- Job: shield two drive motors under a small indoor robot, and tie its floor plate together across the slots in which they hang.
- Datum: centre of the plate's underside, x along the wheel axle. The floor is 41 mm below.
- The slots are 72 mm wide (y from -36 to 36). Motors and encoders lie between x = 28 and x = 95 on each side.
- The motors are 57 mm across and ride on springs; at their lowest they reach 15 mm below the datum.
- Four M4 threads in the plate at x = ±75, y = ±52.
- Keep 20 mm clear above the floor, and stay within x = ±98: four screw heads, 7.6 mm across, sit under the plate at x = ±103, y = 46 and y = -51.
- Worst load: the loaded robot set down on a block, 350 N upward in the middle.
- Dry rooms, wet mopping now and then.
- 200 a year.

The pan must pass under the motors, stay off the floor and carry the robot's weight once in a while. A hat section does this in one sheet: two feet on the plate, two legs and a flat crown. Laser cutting and four bends need no special tool.

- The legs stand 72 mm apart, in line with the slot edges, which leaves 7.5 mm beside each motor.
- The inside is 16.5 mm deep, 1.5 mm more than the motors need. Outside it is 19 mm, so 22 mm remain to the floor.
- The length of 190 mm covers both motors and encoders.
- Thickness: 350 N in mid-span gives 350 × 74.5 / 4 = 6,500 N mm. If only a 30 mm strip of the 2.5 mm crown works, the stress is 6,500 / 31 = 210 MPa, under the 235 MPa yield. At 2 mm it would be 326 MPa.
- The steel is zinc plated against damp from mopping.

The part in build123d (millimetres):

```python
"""Belly pan, drawn upside down: z = 0 is the plate's underside, and z points down to the floor."""

from build123d import *

M4_CLEAR = 4.5
PLATE_Z = 41
MOTOR_SLOT = 36
STEEL_T, PAN_L, PAN_Z, PAN_FLANGE = 2.5, 190, 22, 60
PAN_SCREWS = [(x, y) for y in (-52, 52) for x in (-75, 75)]


def folded(points, thick):
    """The section of a strip whose middle line runs through points, bent at an inside radius of one thickness."""
    with BuildSketch() as section:
        with BuildLine():
            FilletPolyline(*points, radius=1.5 * thick)
        trace(line_width=thick)
    return section.sketch


def hat(span, height, length, thick):
    """A hat section: feet on y = 0, span between the legs, height under the crown."""
    leg, foot, crown = (span + thick) / 2, thick / 2, height + thick / 2
    return folded([(-length / 2, foot), (-leg, foot), (-leg, crown), (leg, crown), (leg, foot), (length / 2, foot)], thick)


with BuildPart() as pan:
    extrude(Plane.YZ * hat(2 * MOTOR_SLOT, PLATE_Z - PAN_Z - STEEL_T, 2 * PAN_FLANGE, STEEL_T), PAN_L / 2, both=True)
    with Locations(*PAN_SCREWS):
        Hole(M4_CLEAR / 2)

result = pan.part
```
